One strap, two jobs on a robot arm, 1,200 a year.

First job: it holds a battery pack of 55 g on a steel plate. The pack is 34 mm wide and 17 mm high, and has thicker end caps with 46.4 mm between them; the strap goes between the caps.

Second job: it clamps two motor cables to a casting. They lie in a rubber block, 34 mm wide, 17.6 mm high and 10 mm thick, which has to be squeezed by 0.6 mm to grip them.

Both places have two M5 threads, 52 mm apart, midway across the width of the pack or block. The pack is centred on them lengthwise too. The block's middle lies 18 mm above them, since the cables come out of the casting under the strap, by a 38 mm hole centred 4 mm below the threads. The arm starts and stops hard all day, and drips of water-borne paint reach the cable clamps.

Pack and block have the same width and, once the rubber is squeezed, the same height. One hat-shaped strap therefore serves both. It is cut by laser from 1.5 mm DC01, a steel that bends well, and bent four times.

Inside it measures 34 by 17 mm. It just closes over the pack, and it presses the 17.6 mm block down by the 0.6 mm that grips the cables. Its feet land on the mounting face, so the screws cannot crush the battery.

The strap is 46 mm long and fits between the end caps with 0.2 mm at each end, so the pack cannot slide out. The feet reach 64 mm overall. The 5.5 mm holes stand far enough out for an 8.5 mm screw head to lie flat, clear of the bend. Tumbling takes off the sharp edges, and zinc keeps rust away.

The model, in CadQuery:

```python
"""Saddle. A hat-shaped strap: over the motor cables on the casting, and over the battery pack."""

import math
import cadquery as cq

CLEAR = {3: 3.4, 4: 4.5, 5: 5.5, 6: 6.6, 8: 9, 10: 11, 12: 13, 16: 18}
PACK_W = 34
PACK_T = 17
SADDLE_T, SADDLE_L, SADDLE_SPAN, SADDLE_W = 1.5, 46, 52, 64


def ring(pcd, count, start=0):
    return [(pcd / 2 * math.cos(a), pcd / 2 * math.sin(a)) for a in (math.radians(start + 360 * k / count) for k in range(count))]


half, top = PACK_W / 2 + SADDLE_T, PACK_T + SADDLE_T
saddle = (
    cq.Workplane("XZ")
    .polyline([
        (-SADDLE_W / 2, 0), (-PACK_W / 2, 0), (-PACK_W / 2, PACK_T),
        (PACK_W / 2, PACK_T), (PACK_W / 2, 0), (SADDLE_W / 2, 0),
        (SADDLE_W / 2, SADDLE_T), (half, SADDLE_T), (half, top),
        (-half, top), (-half, SADDLE_T), (-SADDLE_W / 2, SADDLE_T),
    ])
    .close()
    .extrude(SADDLE_L / 2, both=True)
)

# inside, then outside of the bends
saddle = saddle.edges("|Y and (not (<Z or >Z or <X or >X))").fillet(SADDLE_T)
saddle = saddle.edges("|Y and (<Z or >Z) and (not (<X or >X))").fillet(2 * SADDLE_T)

saddle = (
    saddle.copyWorkplane(cq.Workplane("XY", origin=(0, 0, SADDLE_T)))
    .pushPoints(ring(SADDLE_SPAN, 2))
    .hole(CLEAR[5])
)

result = saddle
```
